Seal under a cable junction box on a welding robot's elbow. Sizes are in mm from one corner of the box's rim.

- The rim is 144 × 58 outside, with 9 mm corner radii and walls 4 thick.
- It stands on a flat machined face, held by four M4 screws, 8 in from both edges at each corner. Posts round the screws reach 14 in from the edges.
- Three cable grommets stand in notches of the rim, on top of the seal. They fit when the box sits 1.2 above the machined face.
- A plug block inside covers x = 10 to 134, y = 17 to 41, and from x = 84 to 110 it is wider, y = 8 to 50. It must rest on bare metal.
- Grinding dust and spatter outside, 5 to 40 °C.
- The box is opened for repairs. 300 a year.

Sheet rubber 1.5 mm thick, squeezed to the 1.2 mm that the grommets need, is compressed by 20 %. That takes up the flatness of two machined faces without pushing the strip sideways. But M4 screws at their full torque would crush a plain ring far past it. To stop at 1.2, each would have to be turned only 0.3 mm past first touch, which is 0.43 turn at a pitch of 0.7, and that again at every repair. So metal has to stop the box. Its designer is asked for a foot under each post, round the screw: 7 mm across, like the screw's head, and 1.2 mm high. The rim's 2 mm of machining stock has room for the feet, so the casting stays as it is. The screws are then tightened fully, metal on metal, with thread locker. Loose washers would stop the box too, but could drop among the plugs when it is opened.

The piece follows the rim in one closed ring, 4 mm wide. It also runs on under the three notches, so each grommet has rubber below it and there is no joint to leak. At the corners it widens to pads of 14 × 14 mm under the screw posts. The feet pass through 8 mm holes, which leave 0.5 mm all round: 4 mm of rubber, squeezed by 0.3, swells by about that much to each side. Around each hole there is at least 2 mm of rubber. A dab of contact adhesive at each corner holds the thin ring to the machined face, so that it can't slip under a foot while the box is lowered. It is pressed on with the empty box, whose feet centre the holes, before the cables are in. Glued to the rim, it would close the notches below the cables, and the box couldn't be lifted off them.

The window leaves the plug block free: the pads end at y = 14, 3 mm from its edge, and the ring at y = 4, 4 mm from its wide part. The outline, the holes and the window are cut by laser in one pass, so the piece needs no tool of its own.

The part in build123d (millimetres):

```python
"""Box gasket. The brief's x runs along X from 42, and its y along Z from 88; the thickness lies along Y, from the machined face at Y = 56."""

import math
from types import SimpleNamespace as Sizes
from build123d import *

def grid(us, vs):
    return [(u, v) for u in us for v in vs]


def box(u0, u1, v0, v1, radius=0):
    """The corners of a rectangle, as (u, v, radius)."""
    return [(u0, v0, radius), (u1, v0, radius), (u1, v1, radius), (u0, v1, radius)]


LEAD = 0.6  # lead-in of seats and spigots
GASKET = Sizes(thick=1.5, fitted=1.2, corner=14, band=12)  # the sheet as cut and as squeezed, and the side of the pads under the screws; band is not used here
JUNCTION = Sizes(outline=box(42, 186, 88, 146, 9), seat=56, high=54, wall=4, pit=box(64, 164, 102, 132, 4), floor=28, spots=grid((50, 178), (96, 138)), sunk=24, foot=7)  # the foot round each screw is as high as the squeezed sheet, and stops the box there
WAYS = {"+X": (1, 0, 0), "-X": (-1, 0, 0), "+Y": (0, 1, 0), "-Y": (0, -1, 0), "+Z": (0, 0, 1), "-Z": (0, 0, -1)}
UP = (Align.CENTER, Align.CENTER, Align.MIN)
DOWN = (Align.CENTER, Align.CENTER, Align.MAX)


def point(axis, spot, level):
    """A spot lies on the two other axes, in their order; the level lies along the axis."""
    k = "XYZ".index(axis[-1])
    return Vector(*spot[:k], level, *spot[k:2])


def on(side, spot=(0, 0), level=0, turn=0):
    """The place on a face that looks toward that side."""
    return Location(Plane(point(side, spot, level), x_dir=(0, 1, 0) if side[1] == "X" else (1, 0, 0), z_dir=WAYS[side])) * Rot(0, 0, turn)


def mitres(corners, inset):
    """An outline moved in by inset: for each corner its tip and radius, the ways in and out, and the angle between them."""
    pts = [Vector(c[0], c[1]) for c in corners]
    hand = math.copysign(1, sum(a.cross(b).Z for a, b in zip(pts, pts[1:] + pts[:1])))
    for k, corner in enumerate(corners):
        a, b = (pts[k] - pts[k - 1]).normalized(), (pts[(k + 1) % len(pts)] - pts[k]).normalized()
        turn = math.atan2(a.cross(b).Z, a.dot(b))
        tip = pts[k] + Vector(-a.Y - b.Y, a.X + b.X).normalized() * (hand * inset / math.cos(turn / 2))
        yield tip, max(corner[2] - inset * hand * math.copysign(1, turn), 1) if corner[2:] and corner[2] else 0, a, b, turn


def bends(corners, inset=0.0):
    """An outline moved in by inset: for each corner, where its arc starts, passes and ends."""
    arcs = []
    for tip, r, a, b, turn in mitres(corners, inset):
        run, left = r * math.tan(abs(turn) / 2), Vector(-a.Y - b.Y, a.X + b.X).normalized()
        arcs.append((tip - a * run, tip + left * math.copysign(r / math.cos(turn / 2) - r, turn), tip + b * run))
    return arcs


def rim(axis, corners, level, inset=0.0):
    arcs = [[point(axis, tuple(p), level) for p in arc] for arc in bends(corners, inset)]
    edges = []
    for arc, after in zip(arcs, arcs[1:] + arcs[:1]):
        if (arc[0] - arc[2]).length > 1e-6:
            edges.append(Edge.make_three_point_arc(*arc))
        edges.append(Edge.make_line(arc[2], after[0]))
    return Wire(edges)


def prism(axis, corners, start, end, inset=0.0):
    return Solid.extrude(Face(rim(axis, corners, start, inset)), point(axis, (0, 0), end - start))


def pocket(side, corners, top, floor, through=False):
    return Sizes(kind="pocket", side=side, corners=corners, top=top, floor=floor, through=through)


def drilled(side, spots, d, top, floor, flat=False, ream=False):
    return Sizes(kind="drilled", side=side, spots=spots, d=d, top=top, floor=floor, drill=floor, flat=flat, ream=ream)


def machine(cuts):
    """Takes the machined features out of the part that is being built."""
    for cut in cuts:
        if cut.kind in ("facing", "pocket"):
            add(prism(cut.side, cut.corners, cut.top, cut.floor), mode=Mode.SUBTRACT)
            continue
        if cut.kind == "keyseat":
            with BuildSketch(Plane(on(cut.side, cut.spots[0], cut.top))) as seat:
                SlotOverall(cut.long, cut.d, rotation=90)
            extrude(seat.sketch, cut.floor - cut.top, mode=Mode.SUBTRACT)
            continue
        with Locations(*[on(cut.side, spot, cut.top) for spot in cut.spots]):
            if cut.kind != "lead":
                Cylinder(cut.d / 2, abs(cut.top - cut.floor), align=DOWN, mode=Mode.SUBTRACT)
            if cut.kind in ("tapped", "drilled") and cut.drill != cut.floor:
                Cylinder((cut.d - (cut.pitch if cut.kind == "tapped" else 0.2)) / 2, abs(cut.top - cut.drill), align=DOWN, mode=Mode.SUBTRACT)
            if cut.kind in ("bore", "lead") and cut.fit:
                Cone(cut.d / 2, cut.d / 2 + LEAD, LEAD, align=DOWN, mode=Mode.SUBTRACT)


def plate(axis, corners, start, end, holes=(), windows=(), cuts=()):
    """A flat piece: its outline, its cut holes as (spots, diameter), its windows, and what is drilled afterwards."""
    return Sizes(axis=axis, corners=corners, start=start, end=end, holes=holes, windows=windows, cuts=cuts)


def gasket_window():
    """The inside of the junction box's rim, which leaves the corners for the screws."""
    (u0, v0, _), _, (u1, v1, _), _ = JUNCTION.outline
    w, c = JUNCTION.wall, GASKET.corner
    low = [(u0 + w, v0 + c, 1), (u0 + c, v0 + c, 3), (u0 + c, v0 + w, 1), (u1 - c, v0 + w, 1), (u1 - c, v0 + c, 3), (u1 - w, v0 + c, 1)]
    return low + [(u, v0 + v1 - v, r) for u, v, r in low[::-1]]


BOX_GASKET = plate("Y", JUNCTION.outline, JUNCTION.seat, JUNCTION.seat + GASKET.thick, [(JUNCTION.spots, JUNCTION.foot + 1)], [gasket_window()])  # the holes leave room for the rubber to swell toward the feet
sheet = BOX_GASKET

with BuildPart() as piece:
    if isinstance(sheet.corners, list):
        add(prism(sheet.axis, sheet.corners, sheet.start, sheet.end))
    else:
        with Locations(on("+" + sheet.axis, level=sheet.start)):
            Cylinder(sheet.corners / 2, sheet.end - sheet.start, align=UP)
    machine([drilled("+" + sheet.axis, spots, d, sheet.end, sheet.start) for spots, d in sheet.holes])
    machine([pocket("+" + sheet.axis, corners, sheet.end, sheet.start) for corners in sheet.windows])
    machine(sheet.cuts)

result = piece.part
```
